This piece mounts a hydraulic gear pump on its host, closes the gear housing and holds the front bearings and shaft seal. We need 10,000 a year.

Z runs rearward from the mounting face; Y is up from midway between the shafts; the inlet is at +X.

- Host: SAE J744 B, pilot 101.6 centred at Y 21, bolt holes 14.3 at X ±73
- Shafts: Y ±21, journals 24.96; the upper one passes through to the host
- Bushes 28 × 30, Z 21.5 to 51.5, 17 kN each; their front ends drain to the inlet
- Shaft seal 25 × 35 × 7 and a 1 3/8 in bore circlip, removable from the front
- Housing: oval spigot 71.9 × 113.9, Z 52 to 56, sealed by an 85 × 2.5 O-ring
- M12 studs at (±41.5, ±41), ending at Z 26, with nuts 10.8 high
- 8 mm dowels at (44, 22) and (-44, -18)

Oil tries to part the joint with up to 163 kN. Outdoor use.

The mounting flange covers the two upper studs, so the cover is two plates joined by a neck. The flange is 16 mm thick at the middle, and at the studs the rear plate starts near Z 35. Between flange and stud ends a nut just slips in. The nut seats, at Z 38.5, are cut from the side with a 63 mm disc and leave 17 mm of iron under each nut.

Ductile iron, sand cast, makes this shape cheaply and is stiff and tough, which the rear plate needs, since the 163 kN bends it. A core hollows the pilot round the seal boss and leaves two ribs.

Pilot and seal bore are turned in one chucking, so the seal sits true to the host. Bush seats, dowel holes and the oval recess share another set-up, which must be centred on the finished pilot: the bushes carry the shaft, and it has to run true to both seal and host. The recess floor meets the spigot 0.05 mm before the outer faces touch, which puts the clamping force beside the O-ring. Its groove is 1.9 deep and squeezes the cord by 24%.

The pilot is 9.7 mm high, as the host's standard has it; one of 6 mm would miss that by 3.7 mm. The seal boss stays 5.5 mm high, so it ends 4.2 mm inside the pilot's rim.

The model, in build123d:

```python
"""Front cover."""

import math
from build123d import *

CENTRES = 42
AXIS_Y = CENTRES / 2
DRIVE, IDLER = AXES = [(0, AXIS_Y), (0, -AXIS_Y)]
BUSH_OD = 28
BUSH_L = 30
BUSH_SUNK = 0.5
LIP_SEAL_OD, LIP_SEAL_W, LIP_SEAL_PLAY = 35, 7, 0.3  # a pressure seal in the sizes of DIN 3760
CLIP_GROOVE_D = 37.1
CLIP_GROOVE_W = 1.45
CLIP_Z = 1
NUT_H = 10.8
O_RING_BORE, O_RING_CORD = 85, 2.5
DRAFT, CROWN_R, CORNER_R, CROWN_BLEND = 3, 48.5, 11, 8
STUD_X, STUD_Y, STUD_HOLE = 41.5, 41, 13
STUDS = [(x, y) for x in (-STUD_X, STUD_X) for y in (-STUD_Y, STUD_Y)]
JOINT_Z, SEAM = 56, 0.8
SPIGOT_R = 36
SPIGOT_H = 4
SPIGOT_FILLET = 1
SPIGOT_CHAMFER = 0.8
NIP = 0.05  # the spigot's end, which seals, seats so much before the joint face
DOWELS = [(44, 22), (-44, -18)]  # they locate the cover, which fits one way round only
DOWEL_SLIP = 8.02
DOWEL_DEPTH, DOWEL_DRILL, DOWEL_DRILLED = 14, 7.8, 15
O_GROOVE_W, O_GROOVE_DEPTH, O_GROOVE_FILLET = 3.4, 1.9, 0.5
O_RING_R = (O_RING_BORE + O_RING_CORD) / 2 - CENTRES / math.pi
SEAT_DEPTH, CHAMFER = BUSH_SUNK + BUSH_L, 0.5  # each bush is pressed down to a shoulder
ROOM_D, ROOM_DEPTH = 26, 34  # oil room beyond that shoulder
DRAIN_X, DRAIN_D = 5, 6  # joins the bushes' far ends to the inlet; it lies between the seats, so that they are whole
UNDERCUT_D, UNDERCUT_W, UNDERCUT_IN = 25, 2.5, 7.5  # joins each oil room to the drain
SUMP_X, SUMP_D, SUMP_DEPTH = 11, 14, 2  # joins the drain to the inlet, behind the thrust plate
PILOT_D, PILOT_PLAY, PILOT_H, PILOT_CHAMFER = 101.6, 0.03, 9.7, 1.2  # diameter and height of SAE J744 B
BOLT_SPAN, BOLT_HOLE = 146, 14.3
BOLTS = [(x, AXIS_Y) for x in (-BOLT_SPAN / 2, BOLT_SPAN / 2)]
BOLT_SEAT_D, BOLT_SEAT_Z = 30, 10  # takes a 1/2 in or M14 washer, and runs out at the ear's tip
FLANGE_SPAN, FLANGE_R, FLANGE_SLOPE, EAR_R, FLANGE_T = 172, 60, 30, 12, 16
RECESS_D, RECESS_Z, RECESS_FILLET = 89, 4, 3
BOSS_D, BOSS_H, RIB_R, RIB_H, RIB_FILLET = 50, 5.5, 8, 2.5, 2.5
MARK_D, MARK_H, MARK_R, MARK_ANGLES = 11.5, 0.4, 35, (42, 138, -42)  # round marks of the core's vents
NECK_R, NECK_FILLET, EDGE_R = 32, 3, 1.5
SPINE_W, SPINE_Z, SPINE_FILLET, BACK_Z = 36, 30, 4, 33
CHIN_W, CHIN_R, CHIN_Z, CHIN_CORNER = 40, 33, 12, 5  # boss over the idler's bush
NUT_Z = 38.5
NUT_SEAT_D, NUT_SEAT_OUT, NUT_SEAT_ANGLE = 63, 20.5, 20  # the flange hides the nut seats, so they are cut from the side
NUT_SEAT = Vector(STUD_X, STUD_Y) + Vector(NUT_SEAT_OUT, 0).rotate(Axis.Z, NUT_SEAT_ANGLE)
NUT_SEATS = [(math.copysign(NUT_SEAT.X, x), math.copysign(NUT_SEAT.Y, y)) for x, y in STUDS]
BODY_W = 110
BODY_H = 104
MOUTH_Z = JOINT_Z - SPIGOT_H
LIP_SEAL_Z = CLIP_Z + CLIP_GROOVE_W + LIP_SEAL_PLAY
ON_PLANE = (Align.CENTER, Align.CENTER, Align.MIN)


def tan(degrees):
    return math.tan(math.radians(degrees))


def rounds(places, d, z0, z1):
    """Cylinders along Z, for bores and bosses."""
    with BuildPart(mode=Mode.PRIVATE) as part:
        with Locations(*[(x, y, z0) for x, y in places]):
            Cylinder(d / 2, z1 - z0, align=ON_PLANE)
    return part.part


def drafted(z, lean):
    """A cast face of the cover, which leans away from the parting at X = 0."""
    return Plane((0, 0, z), z_dir=(lean * tan(DRAFT), 0, 1))


def oval(r):
    with BuildSketch(mode=Mode.PRIVATE) as sketch:
        SlotCenterToCenter(CENTRES, 2 * r, rotation=90)
    return sketch.sketch


def cover_outline():
    with BuildSketch(mode=Mode.PRIVATE) as outline:
        RectangleRounded(2 * (STUD_X + CORNER_R), 2 * (STUD_Y + CORNER_R), CORNER_R)
        add(oval(CROWN_R))
        fillet(outline.vertices().filter_by(lambda v: 1 < abs(v.X) < STUD_X - 1), CROWN_BLEND)
    return outline.sketch


def cover_recess(front):
    """The cored hollow inside the pilot, with its two ribs."""
    with BuildPart(mode=Mode.PRIVATE) as recess:
        with BuildSketch(Plane.XZ) as section:
            lean = [(z, (z + PILOT_H) * tan(DRAFT)) for z in (front, RECESS_Z)]
            Polygon(*[(RECESS_D / 2 - s, z) for z, s in lean], *[(BOSS_D / 2 + s, z) for z, s in lean[::-1]], align=None)
            fillet(section.vertices().group_by(Axis.Y)[-1], RECESS_FILLET)
        revolve(axis=Axis.Z)
        with Locations((0, 0, RIB_R - RIB_H)):
            Cylinder(RIB_R, PILOT_D, rotation=(90, 0, 90), mode=Mode.SUBTRACT)
        fillet(recess.edges(Select.LAST).filter_by(lambda e: abs(e.center().X) < RIB_R), RIB_FILLET)
        with Locations((0, 0, RECESS_Z)), Locations(*[Rot(Z=a) * Pos(MARK_R) for a in MARK_ANGLES]):
            Cylinder(MARK_D / 2, 2 * MARK_H, mode=Mode.SUBTRACT)
    return Pos(0, AXIS_Y) * recess.part


def cover_neck():
    """The neck round the drive shaft, and the boss under it that holds the idler's bush."""
    with BuildPart(mode=Mode.PRIVATE) as neck:
        with BuildSketch() as section:
            add(oval(CHIN_R))
            Rectangle(CHIN_W, 2 * BODY_H, align=(Align.CENTER, Align.MAX), mode=Mode.INTERSECT)
            with Locations(DRIVE):
                Circle(NECK_R)
            fillet(section.vertices().filter_by(lambda v: abs(v.X) > 1 and v.Y < 0), CHIN_CORNER)
        extrude(amount=MOUTH_Z)
        split(bisect_by=drafted(CHIN_Z, -1))
        fillet(neck.faces().sort_by(Axis.Z)[0].edges(), EDGE_R)
    return neck.part


def cover_form(stock=0):
    """The outside of the cover, with stock on the flange face and the joint face."""
    with BuildPart(mode=Mode.PRIVATE) as form:
        with BuildPart() as flange:
            with BuildSketch(Plane((0, AXIS_Y, -stock))) as diamond:
                apex = FLANGE_R / math.cos(math.radians(FLANGE_SLOPE))
                Polygon((apex / tan(FLANGE_SLOPE), 0), (0, apex), (-apex / tan(FLANGE_SLOPE), 0), (0, -apex))
                fillet(diamond.vertices().sort_by(Axis.X)[1:3], FLANGE_R)
                Circle(FLANGE_SPAN / 2, mode=Mode.INTERSECT)
                fillet(diamond.vertices().filter_by(lambda v: abs(v.X) > FLANGE_R and abs(v.Y) > 1), EAR_R)
            extrude(amount=BACK_Z)
            split(bisect_by=drafted(FLANGE_T, 1), keep=Keep.BOTTOM)
            fillet(flange.faces().sort_by(Axis.Z)[-1].edges(), EDGE_R)
            add(cover_neck())
            fillet(flange.edges(Select.NEW), NECK_FILLET)
            split(bisect_by=Plane.XY.offset((FLANGE_T + SPINE_Z) / 2), keep=Keep.BOTTOM)
        with BuildPart() as back:
            extrude(Plane.XY.offset(JOINT_Z + stock) * cover_outline(), -JOINT_Z)
            with BuildSketch(Plane.XZ) as step:  # the drafted front of the back plate, with its raised spine
                front = [(-BODY_W, SPINE_Z), (SPINE_W / 2, SPINE_Z), (SPINE_W / 2 + BACK_Z - SPINE_Z, BACK_Z), (BODY_W, BACK_Z)]
                Polygon((-BODY_W, 0), (BODY_W, 0), *[(x, z + x * tan(DRAFT)) for x, z in front[::-1]], align=None)
                fillet(step.vertices().filter_by_position(Axis.X, 0, SPINE_W), SPINE_FILLET)
            extrude(amount=BODY_H, both=True, mode=Mode.SUBTRACT)
            fillet([e for e in back.edges(Select.NEW) if abs((e @ 0).X - (e @ 1).X) > 0.01 or abs(e.center().X) > STUD_X], EDGE_R)
            add(cover_neck())
            fillet(back.edges(Select.NEW), NECK_FILLET)
            split(bisect_by=Plane.XY.offset((FLANGE_T + SPINE_Z) / 2))
        split(bisect_by=Plane.YZ)
        mirror(about=Plane.YZ)
    return form.part


def bush_seats(z, way):
    """Two bush seats and their drain, sunk from the face at z."""
    with BuildPart(mode=Mode.PRIVATE) as seats:
        add(rounds(AXES, BUSH_OD, 0, SEAT_DEPTH))
        add(rounds(AXES, ROOM_D, 0, ROOM_DEPTH))
        with BuildSketch(Plane.XY.offset(ROOM_DEPTH)), GridLocations(0, CENTRES - UNDERCUT_IN, 1, 2):
            SlotCenterToCenter(UNDERCUT_IN, UNDERCUT_D, rotation=90)
        extrude(amount=-UNDERCUT_W)
        add(rounds([(DRAIN_X, 0)], DRAIN_D, 0, ROOM_DEPTH))
        add(rounds([(SUMP_X, 0)], SUMP_D, 0, SUMP_DEPTH))
        with Locations(*AXES):
            Cone(BUSH_OD / 2 + CHAMFER, BUSH_OD / 2, CHAMFER, align=ON_PLANE)
    return Plane((0, 0, z), (1, 0, 0), (0, 0, way)) * seats.part


def dowel_holes(d, way):
    """Reamed from the joint face, and drilled a little deeper."""
    with BuildPart(mode=Mode.PRIVATE) as holes:
        for size, depth in ((d, DOWEL_DEPTH), (DOWEL_DRILL, DOWEL_DRILLED)):
            add(rounds(DOWELS, size, *sorted((JOINT_Z, JOINT_Z + way * depth))))
    return holes.part


with BuildPart() as cover:
    add(cover_form())
    split(bisect_by=Plane.XY.offset(JOINT_Z - NIP), keep=Keep.BOTTOM)
    chamfer(cover.faces().sort_by(Axis.Z)[-1].edges(), SEAM)
    with BuildSketch(Plane.XY.offset(MOUTH_Z)):
        add(oval(SPIGOT_R))
    extrude(amount=SPIGOT_H, mode=Mode.SUBTRACT)
    fillet(cover.edges(Select.LAST).group_by(Axis.Z)[0], SPIGOT_FILLET)
    chamfer(cover.faces().sort_by(Axis.Z)[-1].inner_wires()[0].edges(), SPIGOT_CHAMFER)
    add(rounds([DRIVE], PILOT_D - PILOT_PLAY, -PILOT_H, 0))
    chamfer(cover.faces().sort_by(Axis.Z)[0].edges(), PILOT_CHAMFER)
    add(cover_recess(-PILOT_H), mode=Mode.SUBTRACT)
    for bores in (
        rounds([DRIVE], (BOSS_D + RECESS_D) / 2, -PILOT_H, -BOSS_H),
        rounds([DRIVE], LIP_SEAL_OD, -BOSS_H, LIP_SEAL_Z + LIP_SEAL_W),
        rounds([DRIVE], CLIP_GROOVE_D, CLIP_Z, CLIP_Z + CLIP_GROOVE_W),
        rounds([DRIVE], ROOM_D, 0, MOUTH_Z),
        rounds(BOLTS, BOLT_HOLE, 0, FLANGE_T),
        rounds(BOLTS, BOLT_SEAT_D, BOLT_SEAT_Z, FLANGE_T),
        rounds(STUDS, STUD_HOLE, NUT_Z, JOINT_Z),
        rounds(NUT_SEATS, NUT_SEAT_D, NUT_Z - NUT_H, NUT_Z),
        dowel_holes(DOWEL_SLIP, -1),
        bush_seats(MOUTH_Z, -1),
    ):
        add(bores, mode=Mode.SUBTRACT)
    with Locations((0, AXIS_Y, -BOSS_H)):
        Cone(LIP_SEAL_OD / 2 + CHAMFER, LIP_SEAL_OD / 2, 3 * CHAMFER, align=ON_PLANE, mode=Mode.SUBTRACT)
    with BuildSketch(Plane.XY.offset(MOUTH_Z)):
        add(oval(O_RING_R + O_GROOVE_W / 2))
        add(oval(O_RING_R - O_GROOVE_W / 2), mode=Mode.SUBTRACT)
    extrude(amount=-O_GROOVE_DEPTH, mode=Mode.SUBTRACT)
    fillet(cover.edges(Select.LAST).group_by(Axis.Z)[0], O_GROOVE_FILLET)

result = cover.part
```
